The front end of a servo motor of about 30 kg: it bolts the motor to the machine and holds the front shaft bearing. Distances run rearward from the mounting face.
- Machine: IEC 72 FF165, spigot 130 j6 × 3.5, four 11 mm holes on a 165 circle, on the diagonals. M10 × 20 screws enter from behind.
- Shaft seal 47 × 7, from 2 to 9. Bearing 62 × 16, from 16 to 32.
- A retainer with a 62 pilot clamps the bearing; its face lies at 33.5. Four M5 screws on a 78 circle, on the diagonals, pull it and a 100 mm brake forward, and are turned from the front.
- Housing: 142 square, face at 55, bore 128 × 8.5 deep, O-ring 124 × 2, M6 threads on the 165 circle in line with the flange holes, one 4 mm dowel 65 below the axis and 26 to its left, seen from the front, which lines up the brake's plug.
- Peak loads: 2,330 N radial at the bearing, 575 N forward, 60 N m.
- Sealed to IP65. 1,000 a year.

Two flanges with a neck between them answer the screw problem. The neck is scooped out at the corners, which leaves 37 mm behind the 11 mm flange. The M6 screws to the housing go in through the 11 mm flange holes, as their heads are 10 mm across. Those heads then leave 33 mm, enough for an M10 × 20 with its head.

A thousand a year carries a gravity die with slides for the neck, so the part is cast in A356 with 1–2° draft, then turned from both sides. A 6 mm web joins the rim to the hub, stiffened by six ribs in the front recess. The bearing boss is 73 across, 5.5 mm thick round the seat. At 2,330 N the seat sees 2,330 / (62 × 16) = 2.3 MPa.

The boss ends at 33.35, 0.15 short of the retainer, so the retainer always clamps the bearing. The M5 heads sit on counterbored seats with room for sealing rings. The rear spigot, 127.9 across, carries the O-ring groove.

The part in CadQuery (millimetres):

```python
"""Front shield."""

import math
import cadquery as cq

HALF = 71  # half the width of flange, neck and housing
FLANGE_T, FLANGE_CLIP = 11, 9
BOLT_R, FLANGE_HOLE = 82.5, 11  # IEC 72 FF165
SPIGOT_D, SPIGOT_H = 130, 3.5  # IEC 72 FF165, j6
NECK_FLAT, PLATE_AT, CORNER_CLIP = 57, 50, 11
RECESS_D, FLOOR_AT, WEB_T = 119, 12, 6
HUB_D, HUB_AT = 53, 1
RIBS, RIB_W, RIB_AT = 6, 2.6, 4.5
PAD_W, PAD_H = 18, 1.5
BRAKE_SCREW_R = 39
BRAKE_SEAT_AT = 15
BRAKE_SEAT_D = 10
DRAFT, CAST_R = 2, 3
CAVITY_D, BOSS_D, LUG_D = 118, 73, 13
SEAL_D, SEAL_W, SEAL_AT, THROAT_D, RELIEF_D = 47, 7, 2, 43, 53
SPOT_D = 10.5
HOUSING_AT = 55
REGISTER_D, REGISTER_L, REGISTER_PLAY = 128, 8, 0.1
O_GROOVE_D = 124.8
O_GROOVE_W = 2.8
DOWEL_D, DOWEL_L, DOWEL_XY = 4, 14, (26, -65)  # it clocks the front shield before the brake's plug enters
FRONT_BEARING, FRONT_BEARING_AT = (30, 62, 16), 16  # 6206
BEARING_PLAY = 0.01
RETAINER_PILOT = 1.5
RETAINER_AT = FRONT_BEARING_AT + FRONT_BEARING[2] + RETAINER_PILOT
BOSS_AT = RETAINER_AT - 0.15  # the boss stops short, so that the retainer always clamps the bearing
CLEARANCE = {2.5: 2.9, 3: 3.4, 4: 4.5, 5: 5.5, 6: 6.6}
CORNERS = (45, 135, 225, 315)
LEAN = math.tan(math.radians(DRAFT))


def polar(r, angle):
    return r * math.cos(math.radians(angle)), r * math.sin(math.radians(angle))


def octagon(half, clip):
    c = half - clip
    return [(half, c), (c, half), (-c, half), (-half, c), (-half, -c), (-c, -half), (c, -half), (half, -c)]


def outline(points):
    """A sketch through points (u, v), or (u, v, radius) for a rounded corner."""
    corners = [p[:2] for p in points]
    sketch = cq.Sketch().polygon(corners + corners[:1])
    for u, v, radius in (p for p in points if len(p) == 3):
        sketch = sketch.reset().vertices(cq.selectors.NearestToPointSelector((u, v, 0))).fillet(radius)
    return sketch.reset()


def turned(*points):
    """A round piece from half its section, as (radius, z)."""
    return cq.Workplane("XZ").placeSketch(outline(points)).revolve(360, (0, 0, 0), (0, 1, 0))


def register(root, way):
    """The outside of a shield's spigot with its O-ring groove, from its root to its tip."""
    r, groove, near = (REGISTER_D - REGISTER_PLAY) / 2, O_GROOVE_D / 2, (REGISTER_L - O_GROOVE_W) / 2
    steps = [(r, 0), (r, near), (groove, near), (groove, near + O_GROOVE_W), (r, near + O_GROOVE_W), (r, REGISTER_L - 0.6), (r - 0.6, REGISTER_L)]
    return [(radius, root + way * z) for radius, z in steps]


def bore(points, z, d, depth):
    """Holes that go up from z, or down from it if the depth is negative."""
    return cq.Workplane("XY", origin=(0, 0, z)).pushPoints(points).circle(d / 2).extrude(depth)


BOLTS = [polar(BOLT_R, a) for a in CORNERS]
BRAKE_SCREWS = [polar(BRAKE_SCREW_R, a) for a in CORNERS]


def front_shield_body():
    """The cast shape, with its two faces, both spigots and the O-ring groove turned to size."""
    neck_r = (HALF + NECK_FLAT / 2) / math.sqrt(2)
    reach = HALF * math.sqrt(2) - neck_r
    web_end, tip = FLOOR_AT + WEB_T, HOUSING_AT + REGISTER_L

    body = cq.Workplane("XY").polyline(octagon(HALF, FLANGE_CLIP)).close().extrude(PLATE_AT / 2)
    body = body.union(
        cq.Workplane("XY", origin=(0, 0, PLATE_AT / 2))
        .polyline(octagon(HALF, CORNER_CLIP)).close()
        .extrude(HOUSING_AT - PLATE_AT / 2)
    )

    scoop = cq.Workplane("XZ").placeSketch(outline([
        (neck_r, FLANGE_T + 0.3, CAST_R), (neck_r + reach, FLANGE_T + 0.3 - reach * LEAN / 2),
        (neck_r + reach, PLATE_AT - 1.6 + reach * LEAN), (neck_r, PLATE_AT - 1.6, CAST_R),
    ])).extrude(HALF, both=True)
    for angle in CORNERS:
        body = body.cut(scoop.rotate((0, 0, 0), (0, 0, 1), angle))

    body = body.union(turned((0, -SPIGOT_H), (SPIGOT_D / 2 - 0.6, -SPIGOT_H), (SPIGOT_D / 2, 0.6 - SPIGOT_H), (SPIGOT_D / 2, 0), (0, 0)))
    body = body.union(turned((0, HOUSING_AT), *register(HOUSING_AT, 1), (0, tip)))
    body = body.cut(turned((0, -SPIGOT_H), (RECESS_D / 2, -SPIGOT_H), (RECESS_D / 2 - (FLOOR_AT + SPIGOT_H) * LEAN, FLOOR_AT, CAST_R),
                           (HUB_D / 2 + (FLOOR_AT - HUB_AT) * LEAN, FLOOR_AT, 2), (HUB_D / 2, HUB_AT), (0, HUB_AT)))
    body = body.cut(turned((0, BOSS_AT), (BOSS_D / 2, BOSS_AT), (BOSS_D / 2 + (BOSS_AT - web_end) * LEAN, web_end, CAST_R),
                           (CAVITY_D / 2 - (tip - web_end) * LEAN, web_end, CAST_R), (CAVITY_D / 2, tip), (0, tip)))

    rib_h = FLOOR_AT - RIB_AT + 1
    spread = rib_h * LEAN
    rib_l = (RECESS_D - HUB_D) / 2 + 2
    rib = (
        cq.Workplane("XY", origin=((HUB_D + RECESS_D) / 4, 0, RIB_AT))
        .rect(rib_l, RIB_W)
        .workplane(offset=rib_h)
        .rect(rib_l + 2 * spread, RIB_W + 2 * spread)
        .loft()
    )
    for i in range(RIBS):
        body = body.union(rib.rotate((0, 0, 0), (0, 0, 1), i * 360 / RIBS))

    # date pad on the hub
    pad_root = cq.Sketch().rect(PAD_W, 2 * PAD_H + 1).vertices().fillet(1).reset()
    pad_foot = cq.Sketch().rect(PAD_W + 2 * spread, 2 * PAD_H + 1 + 2 * spread).vertices().fillet(1 + spread).reset()
    body = body.union(
        cq.Workplane("XY", origin=(0, HUB_D / 2 - 0.5, RIB_AT))
        .placeSketch(pad_root, pad_foot.moved(cq.Location(cq.Vector(0, 0, rib_h))))
        .loft()
    )

    lug_h = BOSS_AT - web_end + 1
    for x, y in BRAKE_SCREWS:
        lug = cq.Solid.makeCone(LUG_D / 2 + lug_h * LEAN, LUG_D / 2, lug_h, cq.Vector(x, y, web_end - 1))
        body = body.union(cq.Workplane(obj=lug))
    return body


FRONT_BORE = [(SEAL_D / 2 + 0.5, HUB_AT), (SEAL_D / 2, HUB_AT + 1), (SEAL_D / 2, SEAL_AT + SEAL_W), (THROAT_D / 2, SEAL_AT + SEAL_W),
              (THROAT_D / 2, FRONT_BEARING_AT - 1), (RELIEF_D / 2, FRONT_BEARING_AT - 1), (RELIEF_D / 2, FRONT_BEARING_AT),
              ((FRONT_BEARING[1] + BEARING_PLAY) / 2, FRONT_BEARING_AT), ((FRONT_BEARING[1] + BEARING_PLAY) / 2, BOSS_AT - 0.5), (FRONT_BEARING[1] / 2 + 0.5, BOSS_AT)]

shield = (
    front_shield_body()
    .cut(turned((0, HUB_AT), *FRONT_BORE, (0, BOSS_AT)))
    .cut(bore(BOLTS, 0, FLANGE_HOLE, FLANGE_T + 3))
    .cut(bore(BOLTS, PLATE_AT - 2, SPOT_D, 2))
    .cut(bore(BOLTS, PLATE_AT, CLEARANCE[6], HOUSING_AT - PLATE_AT))
    .cut(bore(BRAKE_SCREWS, RIB_AT, BRAKE_SEAT_D, BRAKE_SEAT_AT - RIB_AT))
    .cut(bore(BRAKE_SCREWS, BRAKE_SEAT_AT, CLEARANCE[5], BOSS_AT - BRAKE_SEAT_AT))
    .cut(bore([DOWEL_XY], HOUSING_AT, DOWEL_D + 0.1, -DOWEL_L / 2))
)

result = shield
```
